Design the journal on which a rail hanger swivels, up to about 10° while a welding tractor follows a curved tank. An aluminium lug, 12 mm high, turns on it; the lug has an 8 mm bore with a recess at its lower end, 10.5 mm across and 1.5 mm deep. An M5 screw comes up from below into the hanger plate above the lug and is tightened to 3 N m. It must stay tight while the lug stays free. The lug may have to carry 121 N downward, in the open and in dust. Yearly need: 600.

If the screw clamped the lug, it would either lock the swivel or work loose. So the sleeve takes the clamp: at 12.2 mm it is 0.2 mm longer than the lug, which keeps that play for good.

A flange of 10 × 1.5 mm sits in the lug's recess and carries it from below. 121 N on the ring between 8 and 10 mm is about 4 MPa. The journal is 7.95 mm for a free fit in the 8 mm bore, and the hole is 5.2 mm for the screw. The fillet under an M5 cap screw's head can be 5.7 mm across, so on a sharp mouth the head would sit on the edge, crush it and lose some of its clamp. A chamfer of 0.3 mm therefore opens the hole's lower mouth to 5.8 mm; it is cut from the flange's end, and the sleeve is parted off at the other.

3 N m gives roughly 3 kN in an M5 screw. On the sleeve's 28 mm² that is about 106 MPa, which stainless 303 bears. It also turns cleanly and doesn't rust in the joint. The whole part is turned and drilled in one chucking and parted off.

CAD program (CadQuery, mm):

```python
"""Pivot sleeve. The swivel screw clamps it to the hanger plate for good. It is longer than the lug, which rests on its flange and turns freely."""

import cadquery as cq

LUG_H = 12
PIVOT_D, PIVOT_FLANGE, PIVOT_FLANGE_T, PIVOT_FLOAT = 8, 10, 1.5, 0.2
PIVOT_L = LUG_H + PIVOT_FLOAT

bore, r = 2.6, PIVOT_D / 2 - 0.025
sleeve = (
    cq.Workplane("XY")
    .circle(PIVOT_FLANGE / 2)
    .extrude(PIVOT_FLANGE_T)
    .faces(">Z")
    .workplane()
    .circle(r)
    .extrude(PIVOT_L - PIVOT_FLANGE_T)
    .faces(">Z")
    .edges()
    .chamfer(0.2)
    .faces(">Z")
    .workplane()
    .hole(2 * bore)
    .faces("<Z")
    .edges(cq.selectors.RadiusNthSelector(0))
    .chamfer(0.3)  # the mouth clears the fillet under the screw's head
)

result = sleeve
```
